Under a spraying drone a vertical pipe ends in a male M10 × 1 thread, 10 mm long, with a 6 mm bore. Design the body that screws on there and holds the spray parts.

Two bought parts go in from below. First comes an anti-drip valve cartridge, 8 mm in diameter and 16 mm long, which needs a seat at its upper end. Then comes a spray tip with a male M10 × 1 thread, 8 mm long, which also keeps the cartridge in. The tip must be protected from knocks.

Water or dilute spray liquid arrives at 3 bar, 0.75 L/min. The ground is 162 mm below the pipe's end; stay at least 80 mm above it. The body hangs in the open at up to 50 °C. 80 a year.

All features lie on one axis, so I turn the body from 6061 bar in two chuckings, one from each end.

The upper end has 12 mm of M10 × 1 thread for the pipe's 10 mm. A 6 mm passage continues the pipe's bore; at 0.75 L/min the water moves at only 0.44 m/s. From below, 9 mm of M10 × 1 takes the tip, which ends flush with the body's face and so is shielded all round. Behind it an 8 mm bore runs to a depth of 24 mm: 8 for the tip and 16 for the cartridge, which rests on the 1 mm step to the passage. M10 × 1 is a parallel thread and doesn't seal by itself, so the pipe and the tip are both screwed in with thread sealant.

The body is 74 mm long and ends 98 mm above the ground. It is 17 mm across at the tip, which leaves 3.5 mm of wall round the thread above the end chamfer, and 21 mm at the top. A shallow groove lies between the lower and middle diameters. Both ends are chamfered.

CAD program (CadQuery, mm):

```python
"""Nozzle. z = 0 on its lower face, 98 mm above the ground, and z runs up; the pipe ends at z = 64."""

import cadquery as cq

PITCH = {3: 0.5, 4: 0.7, 8: 1.25, 10: 1}
PILOT_PAST = 2  # the tap drill runs this far past the tip's thread, and twice as far past the pipe's
STEM_D = 10
NOZZLE = [(8.5, 0), (8.5, 35), (7.5, 35), (7.5, 37), (9, 37), (9, 52), (10.5, 54), (10.5, 74)]  # radius, height
NOZZLE_BORE, NOZZLE_THREAD = 6, 12
SPRAY_TIP_L = 8
SPRAY_TIP_THREAD = 9
CHECK_VALVE = (8, 16)

NOZZLE_H = NOZZLE[-1][1]

nozzle = (
    cq.Workplane("XZ")
    .polyline([(0, 0), *NOZZLE, (0, NOZZLE_H)])
    .close()
    .revolve(360, (0, 0), (0, 1))
    .edges("<Z")
    .chamfer(2)
    .edges(">Z")
    .chamfer(1)
)
nozzle = (
    nozzle.faces(">Z").workplane().hole(STEM_D, NOZZLE_THREAD)
    .faces(">Z").workplane().hole(STEM_D - PITCH[10], NOZZLE_THREAD + 2 * PILOT_PAST)
    .faces(">Z").workplane().hole(NOZZLE_BORE)
    .faces("<Z").workplane().hole(STEM_D, SPRAY_TIP_THREAD)
    .faces("<Z").workplane().hole(STEM_D - PITCH[10], SPRAY_TIP_THREAD + PILOT_PAST)
    .faces("<Z").workplane().hole(CHECK_VALVE[0], SPRAY_TIP_L + CHECK_VALVE[1])
)

result = nozzle
```
